A plastic oil tank hangs under a steel plate, and the joint between them must keep coolant splash out and oil splash in. There is no pressure. The tank comes off twice a year for cleaning and goes back on the same seal.

Positions are in mm from the tank's centre, x right, y back:

- Tank rim: 270.4 x 146.4 outside, 262.4 x 138.4 inside.
- Six M5 screws at x = 0 and ±127, y = ±67. Round them the rim widens inward to y = ±60.7, and at the corners to x = ±121.
- Each screw enters an insert whose 8 mm flange stands 2 mm above the rim and bears on the plate.
- The plate is flat to x = ±138 and from y = -79 to 78.
- A pump flange, 74 square and 4 thick, lies under the plate at (46, 28) and must stay free.

4,000 a year.

The insert flanges fix the gap at 2 mm, so the seal has to fill that gap without pushing the rim away between screws up to 134 mm apart. Closed-cell nitrile foam does this with little force, and it withstands mineral oil. I make it 3 mm thick, so the gap squeezes it by a third however hard the screws are tightened.

It is die cut in one piece. The outside, 272.4 x 148.4 mm, laps the rim by 1 mm all round. The opening is 260 x 136 mm, 1.2 mm inside the rim's edge, so a gasket laid slightly off centre still covers the rim.

The foam widens round each screw. Its holes are 8 mm, the size of the insert flanges, so no foam lies between flange and plate. The narrowest web beside a hole is 3 mm. One widened piece would touch the pump flange, so its corner is cut back to leave 1 mm.

The part in CadQuery (millimetres):

```python
"""Tank gasket."""

import cadquery as cq

TANK_L, TANK_W, TANK_WALL = 268, 144, 3
GASKET_T = 3
GASKET_LAP = 1
INSERT_FLANGE = 8  # the flanges of the inserts bear on the plate and set the gap
NOTCH = 10
RECESS_W = 13
RIM_W = 1.2
RIM_R = 6
TANK_SCREWS = [(x, y) for y in (-67, 67) for x in (-127, 0, 127)]
MOTOR = (46, 28)
MOTOR_SQ = 74


def tank_plan(inset):
    """Outline of the reservoir at its rim, with a recess at each screw."""
    x, y, n, w = TANK_L / 2 - inset, TANK_W / 2 - inset, NOTCH, RECESS_W / 2 + inset
    front = [(-x, n - y), (n - x, n - y), (n - x, -y), (-w, -y), (-w, n - y), (w, n - y), (w, -y), (x - n, -y), (x - n, n - y), (x, n - y)]
    return front + [(-a, -b) for a, b in front]


gasket = (
    cq.Workplane("XY")
    .rect(TANK_L + 2 * (RIM_W + GASKET_LAP), TANK_W + 2 * (RIM_W + GASKET_LAP))
    .extrude(GASKET_T)
    .edges("|Z")
    .fillet(RIM_R)
    .polyline(tank_plan(TANK_WALL + GASKET_LAP))
    .close()
    .cutBlind(GASKET_T)
    .pushPoints(TANK_SCREWS)
    .circle(INSERT_FLANGE / 2)
    .cutBlind(GASKET_T)
    .pushPoints([MOTOR])  # clears the flange of the pump column
    .rect(MOTOR_SQ + 2, MOTOR_SQ + 2)
    .cutBlind(GASKET_T)
)

result = gasket
```
